Balls of 40 mm leave a turning sleeve upward and must bend 80° forward into a tilting head. Design the -y half of this rigid elbow; the other half meets it at y = 0 and is screwed on from its own side.

Datum: swing axis, z = 0 at the sleeve's top, x forward. The sleeve is 50 mm round, free down to z -26, with an M3 thread facing -y at z -19. A gear hub of 55.9 bore closes round the foot from z -24 to -4. A 49 mm bore hose slips over the bend.

The tilt axis crosses at x 58.8, z 87.7. From it a ring, 57 round with 1.7 chamfers, extends forward. It tilts at least 20° each way, then must be stopped. Its 16 mm trunnion has a shoulder at y -29.8. The worm box seats at y -33.5, with 4 mm pins 32 apart, 3 mm ahead of the tilt axis, and 2.9 mm screws 38 apart, 5.9 mm behind it, and brings 9 N·m. 3,000 a year.

The elbow is split along its bend, so that each half of the curved 43 mm bore can be drawn from a mould, and so that the ring's trunnions can be laid between the ears. Glass-filled nylon carries the tilt load.

The bend has a 60 mm radius and a 48 mm outside, which passes inside the hose. At the foot, a socket of 55.6 mm outside surrounds the sleeve. The gear hub closes round it and holds the halves together there; two screws do so at the top, in pilot bosses 10 mm deep on this half. Thin tongues, 0.8 mm high, line up the bores.

At the end, a 4.6 mm plate stands 9.4 to 9.8 mm behind the tilt axis. The ring's rim, at 26.8 mm radius, meets it at asin(9.8 / 26.8) = 21°, which is the stop. A 3.5 mm ear rises from this plate, 44 mm wide to give the worm box its seat, with a 16.25 mm hole for the trunnion.

The model, in build123d:

```python
"""Elbow near half, the one on -y. The top of the sleeve, here called the turret, lies at z = 890, which is z = 0 in the brief."""

from math import atan2, copysign, cos, radians, sin, tan
from build123d import *

DRAFT = 1
BORE_DRAFT = 0.6
BALL_BORE = 43  # for the ITTF 40 mm ball
SWING_BEARING = (50, 65, 7)
TURRET_TOP = 890
TURRET_SCREW_Z = 871
ELBOW_Z, ELBOW_START, ELBOW_R, ELBOW_ANGLE, ELBOW_D, ELBOW_SOCKET_D = 864, 917, 60, 80, 48, 55.6
GIMBAL_GAP, GIMBAL_PLATE, GIMBAL_HALF, GIMBAL_DRAFT, EAR_IN, EAR_OUT = 9.4, 4.6, 25, 0.4, 30, 33.5
ELBOW_SCREW_X, ELBOW_SCREW_Z, ELBOW_LUG, ELBOW_BOSS = 29.5, -15.3, 4, 10  # about the pitch axis; the lugs' thickness, and the height of the near half's bosses
ELBOW_PILOT = 2.6  # 2.5 at mid-depth: glass-filled nylon wants 0.85 of the screw
WORM_BOX_SCREWS, WORM_BOX_PINS = [(-19, -5.9), (19, -5.9)], [(-16, 3), (16, 3)]
TRUNNION_D = 16


def outline(corners, grow=0.0):
    """A closed wire through corners (x, y) or (x, y, radius), moved outward by grow."""
    spots = [Vector(c[0], c[1]) for c in corners]
    hand = copysign(1, sum(a.cross(b).Z for a, b in zip(spots, spots[1:] + spots[:1])))
    turns = []
    for k, corner in enumerate(corners):
        come, go = (spots[k] - spots[k - 1]).normalized(), (spots[(k + 1) % len(spots)] - spots[k]).normalized()
        angle = atan2(come.cross(go).Z, come.dot(go))
        out = Vector(come.Y + go.Y, -come.X - go.X).normalized() * hand
        tip = spots[k] + out * (grow / cos(angle / 2))
        way = copysign(1, angle * hand)
        r = max(corner[2] + grow * way, 0.2) if len(corner) > 2 and corner[2] else 0
        leg = r * abs(tan(angle / 2))
        turns.append((tip - come * leg, tip - out * (way * r * (1 / cos(angle / 2) - 1)), tip + go * leg, r))
    edges = []
    for (start, middle, end, r), following in zip(turns, turns[1:] + turns[:1]):
        if r:
            edges.append(Edge.make_three_point_arc(start, middle, end))
        if (following[0] - end).length > 1e-6:
            edges.append(Edge.make_line(end, following[0]))
    return Wire(edges)


def oblong(x0, x1, y0, y1, r=0):
    return [(x0, y0, r), (x1, y0, r), (x1, y1, r), (x0, y1, r)]


def polar(r, angle, x=0.0, y=0.0):
    return x + r * cos(radians(angle)), y + r * sin(radians(angle))


def block(corners, z0, z1, draft=0.0, grow=0.0, plane=Plane.XY):
    """A prism that has its full size at z0 and narrows toward z1 by the draft."""
    foot = plane.offset(z0) * outline(corners, grow)
    if not draft:
        return Solid.extrude(Face(foot), plane.z_dir * (z1 - z0))
    return Solid.make_loft([foot, plane.offset(z1) * outline(corners, grow - abs(z1 - z0) * tan(radians(draft)))], ruled=True)


def across(corners, y0, y1, draft=0.0, grow=0.0):
    """The same for an outline in x and z that runs along y."""
    return block(corners, -y0, -y1, draft, grow, Plane.XZ)


def peg(d, start, end, draft=0.0):
    """A boss, pin or hole of diameter d at start that narrows toward end by the draft."""
    way = Vector(end) - Vector(start)
    plane = Plane(start, z_dir=way)
    if not draft:
        return Solid.make_cylinder(d / 2, way.length, plane)
    return Solid.make_cone(d / 2, d / 2 - way.length * tan(radians(draft)), way.length, plane)


def radial(d, angle, z, r0, r1, draft=0.0):
    return peg(d, (*polar(r0, angle), z), (*polar(r1, angle), z), draft)


def turned(profile):
    """A solid of revolution about z from corners (radius, z)."""
    return Solid.revolve(Face(Plane.XZ * outline(profile)), 360, Axis.Z)


def cut(*shapes):
    add(list(shapes), mode=Mode.SUBTRACT)


def on_elbow(angle):
    """The place on the elbow's centre line after it has turned by angle; z runs along it."""
    return Pos(ELBOW_R, 0, ELBOW_START) * Rot(0, angle, 0) * Pos(-ELBOW_R, 0, 0)


GIMBAL = on_elbow(ELBOW_ANGLE) * Pos(0, 0, GIMBAL_GAP)


def elbow_tube(d, angle=ELBOW_ANGLE):
    bend = Solid.revolve(Face(Wire.make_circle(d / 2, Plane.XY.offset(ELBOW_START))), angle, Axis((ELBOW_R, 0, ELBOW_START), (0, 1, 0)))
    return bend + peg(d, (0, 0, TURRET_TOP), (0, 0, ELBOW_START))


def ear_outline(side):
    """The far ear is narrow: a driver passes it on the way to the worm box's screws."""
    back = -GIMBAL_GAP - 1
    return [(-22, back), (22, back), (22, 9, 5), (0, 13, 20), (-22, 9, 5)] if side < 0 else [(-15, back), (15, back), (10, 11, 9), (-10, 11, 9)]


def elbow_socket(d, top):
    return turned([(0, ELBOW_Z), (d / 2, ELBOW_Z), (d / 2, top), (d / 2 - 6, top + 1.5), (0, top + 1.5)])


def elbow_way(grow=0.0):
    """The socket for the turret, and the way of the balls."""
    d = BALL_BORE + 2 * grow
    return [elbow_tube(d), elbow_socket(SWING_BEARING[0] + 0.15 + 2 * grow, TURRET_TOP + grow), GIMBAL * peg(d - 0.8, (0, 0, -GIMBAL_GAP - 5), (0, 0, 0), -10)]


def elbow_tongues(play):
    """They line up the bores of the halves."""
    walls = [s * (BALL_BORE + ELBOW_D) / 4 for s in (-1, 1)]
    sections = [Face(Plane.XY.offset(ELBOW_START) * outline(oblong(x - 0.4, x + 0.4, 0, 0.8), play)) for x in walls]
    return [Solid.revolve(section, ELBOW_ANGLE - 12 + 3 * play, Axis((ELBOW_R, 0, ELBOW_START), (0, 1, 0))) for section in sections]


side = -1

lug, reach, z = ELBOW_LUG if side > 0 else -ELBOW_BOSS, ELBOW_SCREW_X + 3.2, ELBOW_SCREW_Z
plates = [Plane.XZ.offset(-side * y) * outline(oblong(-GIMBAL_HALF - more, GIMBAL_HALF + more, -GIMBAL_GAP - GIMBAL_PLATE - more, -GIMBAL_GAP - more)) for y, more in ((0, GIMBAL_DRAFT), (EAR_OUT, 0))]
with BuildPart() as half:
    add([elbow_tube(ELBOW_D, ELBOW_ANGLE - 0.8), elbow_socket(ELBOW_SOCKET_D, TURRET_TOP + 2.5)])
    add([GIMBAL * Solid.make_loft(plates, ruled=True), GIMBAL * across(ear_outline(side), side * EAR_IN, side * EAR_OUT)])
    add(GIMBAL * across(oblong(-reach, reach, z - 3.2, z + 3.2, 3.1), 0, side * ELBOW_LUG, DRAFT))
    if side < 0:
        add([GIMBAL * peg(5.8, (x, 0, z), (x, lug, z), DRAFT) for x in (-ELBOW_SCREW_X, ELBOW_SCREW_X)])
        add(GIMBAL * across(oblong(-ELBOW_SCREW_X, ELBOW_SCREW_X, z - 1.2, z + 1.8), 0, lug, DRAFT))
    cut(*elbow_way())
    cut(radial(3.2, side * 90, TURRET_SCREW_Z, 20, 30), GIMBAL * peg(TRUNNION_D + 0.25 if side < 0 else 8.2, (0, side * 28, 0), (0, side * 40, 0)))
    cut(*[GIMBAL * peg(3.2 if side > 0 else ELBOW_PILOT, (x, lug, z), (x, 0, z), BORE_DRAFT * (side < 0)) for x in (-ELBOW_SCREW_X, ELBOW_SCREW_X)])
    if side < 0:
        cut(*[GIMBAL * peg(d, (x, -28, at), (x, -40, at)) for d, spots in ((3.2, WORM_BOX_SCREWS), (4.1, WORM_BOX_PINS)) for x, at in spots])
    split(bisect_by=Plane.XZ, keep=Keep.BOTTOM if side > 0 else Keep.TOP)
    add(elbow_tongues(0.1 * (side > 0)), mode=Mode.SUBTRACT if side > 0 else Mode.ADD)

result = half.part
```
